The free end of a granulator's rotor shaft turns in a pillow block beside the cutting chamber. A cover must keep hands off it. Datums: x outward from the chamber wall's face, y from the shaft's axis, z up from the deck.
- The bearing's foot fills x 5 to 65 and y ±103. Its fixed housing rises to z 114.2. The turning inner ring reaches x 67.6.
- The shaft's axis is at z 58.2. Its end, 50 in diameter, reaches x 67.
- The grease nipple, 8 in diameter, stands at x 35, y 0 and ends at z 119.2. It is greased monthly with the cover on.
- The deck ends at x 75. It has M6 threads at x 47, y ±139.
- The chamber wall tilts away for cleaning and must not rub. With the chamber shut, no gap may pass a finger.
- From z 25 upward, stay within y ±130: parts of the tilting chamber swing past there.
- Dusty workshop, no load beyond a knock. 200 a year.

Deck and chamber wall already close two sides, so the cover needs only an outer wall, a roof and two ends. All are folded from one laser-cut blank of 2 mm DC01, which bends easily and is stiff enough for a knock. It is painted.

The outer wall's inside is at x 69, 1.4 clear of the turning ring. The roof's underside is at 120, just over the nipple. An 18 hole there admits the grease gun; a finger put in meets the bearing's fixed housing about 6 below. The open edge stops 3 from the chamber wall, so the chamber tilts freely and no finger gets in.

The ends stand at y ±128, inside the swinging parts. Each has a foot turned 20 outward, where its M6 screw can be reached from above. The outer wall stops 1 above the deck, so only the feet bear and the cover can't rock on a long edge. The outer wall is whole over the shaft's end. A 50 knock-out there, on two bridges of 4 x 2, would serve no need and would not stand a knock: a push of about 90 N on the disc's upper or lower edge would twist the bridges, so that it swung into the turning shaft 2 behind it or left a 54 hole that passes fingers.

The part in build123d (millimetres):

```python
"""Bearing cover, drawn where it stands in the machine.

x starts at the chamber's middle, 167 inside the chamber wall's face; z starts at the floor, 480 below the deck.
"""

from math import acos, sin, tan
from build123d import *

CLEAR = {4: 4.5, 5: 5.5, 6: 6.6, 8: 9, 10: 11, 12: 13.5, 14: 15.5}
BASE_X = 238
BASE_TOP = 465
PLATE_T = 15
DECK_Z = BASE_TOP + PLATE_T
HALF = 152  # half the chamber's width between its walls
WALL_X = HALF + PLATE_T
BEARING_COVER_X, BEARING_COVER_Y, BEARING_COVER_H, COVER_FOOT_L = WALL_X + 3, 128, 122, 20
BEARING_COVER_SCREWS = [(BASE_X - 24, s * (BEARING_COVER_Y + 11)) for s in (-1, 1)]
BEARING_X = 202
SHEET = 2


def rounded_corners(points):
    """For each corner (u, v) or (u, v, radius), its point or the three points of its arc."""
    corners, arcs = [Vector(*p[:2]) for p in points], []
    for k, (point, here) in enumerate(zip(points, corners)):
        radius = point[2] if len(point) > 2 else 0
        if not radius:
            arcs.append([here])
            continue
        back, on = (corners[k - 1] - here).normalized(), (corners[(k + 1) % len(points)] - here).normalized()
        half = acos(back.dot(on)) / 2
        leg = radius / tan(half)
        arcs.append([here + back * leg, here + (back + on).normalized() * (radius / sin(half) - radius), here + on * leg])
    return arcs


def outline(points):
    """A face from corners (u, v) or (u, v, radius)."""
    arcs, edges = rounded_corners(points), []
    for arc, following in zip(arcs, arcs[1:] + arcs[:1]):
        if len(arc) == 3:
            edges.append(Edge.make_three_point_arc(*arc))
        if (following[0] - arc[-1]).length > 1e-6:
            edges.append(Edge.make_line(arc[-1], following[0]))
    return Face(Wire(edges))


def discs(d, *centres):
    return [Pos(*c) * Face(Wire.make_circle(d / 2)) for c in centres or [(0, 0)]]


def folded(points, t, radius=None):
    """The section of a bent sheet: one face follows the points, the metal lies on their left."""
    radius, path = radius or t, [Vector(*p) for p in points]
    ways = [(b - a).normalized() for a, b in zip(path, path[1:])]
    near, far = [], []
    for here, before, after in zip(path, ways[:1] + ways, ways + ways[-1:]):
        across = Vector(-before.Y - after.Y, before.X + after.X) * (t / (1 + before.dot(after)))
        turn = before.cross(after).Z
        radii = (0, 0) if abs(turn) < 1e-9 else (radius + t, radius) if turn > 0 else (radius, radius + t)
        near.append((here.X, here.Y, radii[0]))
        far.append((here.X + across.X, here.Y + across.Y, radii[1]))
    return outline(near + far[::-1])


def pad(axis, sketch, start, end, mode=Mode.ADD, frame=Location()):
    """Extrudes a sketch along an axis; it is drawn in (y, z) for X, (x, z) for Y and (x, y) for Z."""
    plane, way = {"X": (Plane.YZ, 1), "Y": (Plane.XZ, -1), "Z": (Plane.XY, 1)}[axis]
    plane = Plane(frame * plane.offset(way * start).location)
    faces = sketch if isinstance(sketch, list) else [sketch]
    extrude([plane.location * face for face in faces], amount=way * (end - start), dir=plane.z_dir, mode=mode)


def cut(axis, sketch, start, end, frame=Location()):
    pad(axis, sketch, start, end, Mode.SUBTRACT, frame)


top, y, bend = DECK_Z + BEARING_COVER_H, BEARING_COVER_Y, 2 * SHEET
with BuildPart() as p:
    pad("Z", folded([(BEARING_COVER_X, -y), (BASE_X, -y), (BASE_X, y), (BEARING_COVER_X, y)], SHEET), DECK_Z + bend, top - bend)
    pad("Y", folded([(BASE_X, DECK_Z + 1), (BASE_X, top), (BEARING_COVER_X, top)], SHEET), bend + 1 - y, y - bend - 1)
    for s in (-1, 1):
        foot = [(s * (y - SHEET), DECK_Z + 2 * bend), (s * (y - SHEET), DECK_Z), (s * (y + COVER_FOOT_L), DECK_Z)]
        pad("X", folded(foot[::s], SHEET), BEARING_COVER_X, BASE_X - 2 * bend)
    cut("Z", discs(CLEAR[6], *BEARING_COVER_SCREWS), DECK_Z, DECK_Z + SHEET)
    cut("Z", discs(18, (BEARING_X, 0)), top - SHEET, top)  # for the grease gun

result = p.part
```
